A touch screen sits in the locker's rear wall. Something inside must pull it onto its seal, and shield its back and a circuit board from parcels.

The datum is the screen's centre, on the wall's inner face. The wall's opening is 286 × 196. With the seal squeezed correctly, the screen's back stands 34 mm inside the wall; it has M4 threads at (±50, ±50). The board is 110 × 60, with M3 screws 100 × 50 apart. The screen's body reaches 98 mm below the datum.

Cables arrive from a tube that ends 177 below the datum, 110 to the left, seen from inside the locker, and 17 from the wall. They leave upward on the centre line, also 17 from the wall, to a duct 130 above, passing beside the screen. Parcels will knock it. It must come out through a 409 × 283 doorway. 20 a year.

The seal's squeeze has to come out right without measuring, so the cover's depth sets it. It is a tray 35.5 mm deep outside in 1.5 mm sheet. Its rim meets the wall just as its floor meets the screen's back, 34 mm in. Four M4 screws through the floor then clamp screen, wall and seal together.

The tray is 320 mm wide, which leaves about 16 mm on each side of the screen for cables. It runs from 174 below the datum to 126 above, between tube and duct. The board stands below the screen, on four standoffs in 4.2 mm holes.

Two 20 mm holes for grommets, one in the lower flange over the tube and one in the upper flange, pass the cables.

It is laser-cut and folded from 5052. Flanges on all four sides stiffen the floor against parcels. Edge-on, it passes the doorway.

The part in CadQuery (millimetres):

```python
"""Screen cover. Draws the screen onto its gasket, and carries the lock board.

Seen from inside the locker, x points left. y is the height above the ground, with the screen's centre at 1136.
z = 0 is the outer face of the tray's floor, and the wall's inner face lies at z = 35.5.
"""

import math
import cadquery as cq


def sin(a):
    return math.sin(math.radians(a))


def cos(a):
    return math.cos(math.radians(a))


def pair(x, y):
    """A place and its mirror image across the middle."""
    return [(x, y), (-x, y)]


def grid(x, y):
    return pair(x, y) + pair(x, -y)


CLEAR = {3: 3.4, 4: 4.5, 5: 5.5, 6: 6.6, 8: 8.5, 10: 10.5, 12: 12.5}  # clearance drills
STANDOFF = {3: 4.2, 4: 7.1}
SMALL_GROMMET = 20
GASKET_GAP = 2
SHEET = 2
THIN = 1.5
REAR = 695
SCREEN_Z = 1136
SCREEN_DEEP = 38
VESA = grid(50, 50)
SCREEN_COVER, LOCK_BOARD_Z = (160, 962, 1262), 998
PLUG_AT = (-110, 676)
LOCK_BOARD = (110, 60)
BOARD_INSET = 5


def flange(t, edge, length, height):
    """A square flange up from a sheet's edge at x = edge, with an inner radius of t."""
    return (
        cq.Workplane("XZ")
        .moveTo(edge, 0)
        .threePointArc((edge + 2 * t * sin(45), 2 * t - 2 * t * cos(45)), (edge + 2 * t, 2 * t))
        .lineTo(edge + 2 * t, height)
        .lineTo(edge + t, height)
        .lineTo(edge + t, 2 * t)
        .threePointArc((edge + t * sin(45), 2 * t - t * cos(45)), (edge, t))
        .close()
        .extrude(length / 2, both=True)
    )


def tray(t, width, depth, height, gap=1):
    """A sheet with square flanges up on all sides, centred on the origin; the sizes are outside sizes."""
    w, d = width - 4 * t, depth - 4 * t
    body = cq.Workplane("XY").box(w, d, t, centered=(True, True, False))
    side = flange(t, w / 2, d - 2 * gap, height)
    end = flange(t, d / 2, w - 2 * gap, height)
    for wall, turn in ((side, 0), (end, 90), (side, 180), (end, 270)):
        body = body.union(wall.rotate((0, 0, 0), (0, 0, 1), turn))
    return body


def board_holes(size, at=(0, 0)):
    return [(at[0] + x, at[1] + y) for x, y in grid(size[0] / 2 - BOARD_INSET, size[1] / 2 - BOARD_INSET)]


COVER_H = SCREEN_DEEP - GASKET_GAP - SHEET + THIN
COVER_Y = REAR - SHEET - COVER_H
WAY_Z = PLUG_AT[1] - COVER_Y

half, low, top = SCREEN_COVER

vesa_holes = (
    cq.Workplane("XY")
    .pushPoints([(x, SCREEN_Z + y) for x, y in VESA])
    .circle(CLEAR[4] / 2)
    .extrude(THIN)
)
standoff_holes = (
    cq.Workplane("XY")
    .pushPoints(board_holes(LOCK_BOARD, (0, LOCK_BOARD_Z)))
    .circle(STANDOFF[3] / 2)
    .extrude(THIN)
)
low_way = cq.Workplane("XZ", origin=(-PLUG_AT[0], low, WAY_Z)).circle(SMALL_GROMMET / 2).extrude(-THIN)
top_way = cq.Workplane("XZ", origin=(0, top, WAY_Z)).circle(SMALL_GROMMET / 2).extrude(THIN)

cover = (
    tray(THIN, 2 * half, top - low, COVER_H)
    .translate((0, (low + top) / 2, 0))
    .cut(vesa_holes)
    .cut(standoff_holes)
    .cut(low_way)
    .cut(top_way)
)

result = cover
```
